The lower leg of an unpowered walking machine must swing forward and straighten without a motor, so every gram in it counts. This is its long middle piece. Heights are below the knee axis: the knee piece's shoulder is at 65 mm, and its square plug will be cut to suit. The ankle socket, 30.4 mm square inside, has its floor at 389 mm.

M5 screws enter from the front at 83 mm and from the rear at 95 and 379 mm, and an M5 bolt crosses from side to side at 379 mm, where a block inside will support the walls. Knee blows bend it fore and aft with up to 30 N m. Eight a year, used indoors.

Weight decides the wall. A 30 mm square tube of 6063-T6 fits the ankle socket, and with a 1.5 mm wall the 324 mm length weighs about 147 g. With a 3 mm wall it would weigh about 280 g.

The thin wall is strong enough. At the front screw hole, 83 mm down, the section modulus is about 1,320 mm³, so 30 N m gives 23 MPa even if the knee plug inside carried nothing.

The tube is sawn from stock and drilled 5.5 mm for each M5 screw. The front and rear holes go through one wall only. The ankle bolt's hole goes through both sides, and relies on the block inside to keep the bolt from crushing the walls.

The model, in CadQuery:

```python
"""Shank tube."""

import cadquery as cq

CLEAR = {3: 3.4, 4: 4.5, 5: 5.5, 6: 6.6}
SHANK = 397
TUBE, TUBE_R = 30, 2
SHANK_WALL = 1.5  # a thin wall keeps the shank light
KNEE_SCREW = 5  # M5, at the knee end and the ankle
FORK_END = -65
FORK_SCREW_Z = -95  # at the rear
PLATE_SCREWS_Z = (-50, -83)
SHOE_BASE = 8
ANKLE_BOLT_Z = 18


def rounded_bar(bottom, top, width, r):
    return (
        cq.Workplane("XY", origin=(0, 0, bottom))
        .rect(width, width)
        .extrude(top - bottom)
        .edges("|Z")
        .fillet(r)
    )


def leg_tube(top, bottom, wall):
    bore = rounded_bar(bottom, top, TUBE - 2 * wall, TUBE_R - wall)
    return rounded_bar(bottom, top, TUBE, TUBE_R).cut(bore)


SHANK_TUBE_END = -SHANK + SHOE_BASE
ANKLE_Z = -SHANK + ANKLE_BOLT_Z

front_holes = (
    cq.Workplane("XZ")
    .center(0, PLATE_SCREWS_Z[1])
    .circle(CLEAR[KNEE_SCREW] / 2)
    .extrude(TUBE / 2)
)
rear_holes = (
    cq.Workplane("XZ")
    .pushPoints([(0, FORK_SCREW_Z), (0, ANKLE_Z)])
    .circle(CLEAR[KNEE_SCREW] / 2)
    .extrude(-TUBE / 2)
)
ankle_hole = (
    cq.Workplane("YZ")
    .center(0, ANKLE_Z)
    .circle(CLEAR[KNEE_SCREW] / 2)
    .extrude(TUBE / 2, both=True)
)

result = (
    leg_tube(FORK_END, SHANK_TUBE_END, SHANK_WALL)
    .cut(front_holes)
    .cut(rear_holes)
    .cut(ankle_hole)
)
```
